- The front flap of a tying machine is swung up and down by hand. Its free edge is only 1.2 mm thick; this part gives the fingers more to hold.
- Datum: the flap's left edge and its hinge axis. The flap is painted sheet steel, 46 mm wide, and its free edge lies 66.5 mm from the axis.
- Two 2 mm rivets join the part to the flap's outer face, at 19.5 mm from the left edge and 63.5 mm from the axis, and at 27 and 63 mm.
- With the flap raised, the machine's cover stands about 5 mm behind that face. Rivet heads of 1.2 mm must fit there too.
- Load: a finger's pull.
- Make 300 a year.

This is a flat plate, 16.5 x 7.5 mm and 2 mm thick, riveted flush with the flap's free edge. There the edge grows from 1.2 to 3.2 mm, and the plate's other long side forms a 2 mm step for a fingertip.

With the 1.2 mm rivet heads it stands 3.2 mm off the flap, so it stays clear of the cover when the flap is up.

Plain DC01 sheet is enough for a finger's pull, and it can be painted like the flap. The laser cuts outline and holes in one pass; nothing is bent. The corners have a 2 mm radius, because hands touch them. The rivet holes are 2.1 mm, with at least 1.9 mm of metal to the nearest edge.

CAD program (build123d, mm):

```python
"""Flap tab. The flap's hinge axis is the x axis, and its left edge lies at x = 17; z runs to its free edge, and its outer face is at y = 3.2."""

from functools import cache
from math import acos, sin, tan
from build123d import *

FLAP_H = 66.5
FLAP_T = 1.2
FLAP_STUDS = [(36.5, 63.5), (44, 63)]
X, Y, Z = (1, 0, 0), (0, 1, 0), (0, 0, 1)


def outline(*corners):
    """A closed sketch through corners (u, v) or (u, v, radius)."""
    turns = []
    for before, here, after in zip(corners[-1:] + corners[:-1], corners, corners[1:] + corners[:1]):
        p = Vector(*here[:2])
        if len(here) < 3 or here[2] <= 0:
            turns.append([p])
            continue
        a, b = (Vector(*before[:2]) - p).normalized(), (Vector(*after[:2]) - p).normalized()
        half = acos(a.dot(b)) / 2
        leg = here[2] / tan(half)
        turns.append([p + a * leg, p + (a + b).normalized() * here[2] * (1 / sin(half) - 1), p + b * leg])
    with BuildSketch() as sketch:
        with BuildLine():
            for turn, following in zip(turns, turns[1:] + turns[:1]):
                if len(turn) == 3:
                    ThreePointArc(*turn)
                if (turn[-1] - following[0]).length > 1e-6:
                    Line(turn[-1], following[0])
        make_face()
    return sketch.sketch


def oblong(u0, u1, v0, v1, r=0):
    return outline((u0, v0, r), (u1, v0, r), (u1, v1, r), (u0, v1, r))


def pad(profile, axis, start, end, mode=Mode.ADD):
    """Extrudes a sketch along an axis; its figures are (y, z) along X, (x, z) along Y and (x, y) along Z."""
    plane = {X: Plane.YZ.offset(start), Y: Plane.XZ.offset(-start), Z: Plane.XY.offset(start)}[axis]
    extrude(plane * profile, amount=end - start, dir=axis, mode=mode)


def bosses(d, places, axis, start, end, mode=Mode.ADD):
    with BuildSketch() as sketch:
        with Locations(*[tuple(place[:2]) for place in places]):
            Circle(d / 2)
    pad(sketch.sketch, axis, start, end, mode)


def holes(d, places, axis=X, start=-300, end=300):
    bosses(d, places, axis, start, end, Mode.SUBTRACT)


@cache
def make_flap_tab():
    with BuildPart() as tab:
        pad(oblong(32, 48.5, 59, FLAP_H, 2), Y, 2 + FLAP_T, 5.2)
        holes(2.1, FLAP_STUDS, Y)
    return tab.part


result = make_flap_tab()
```
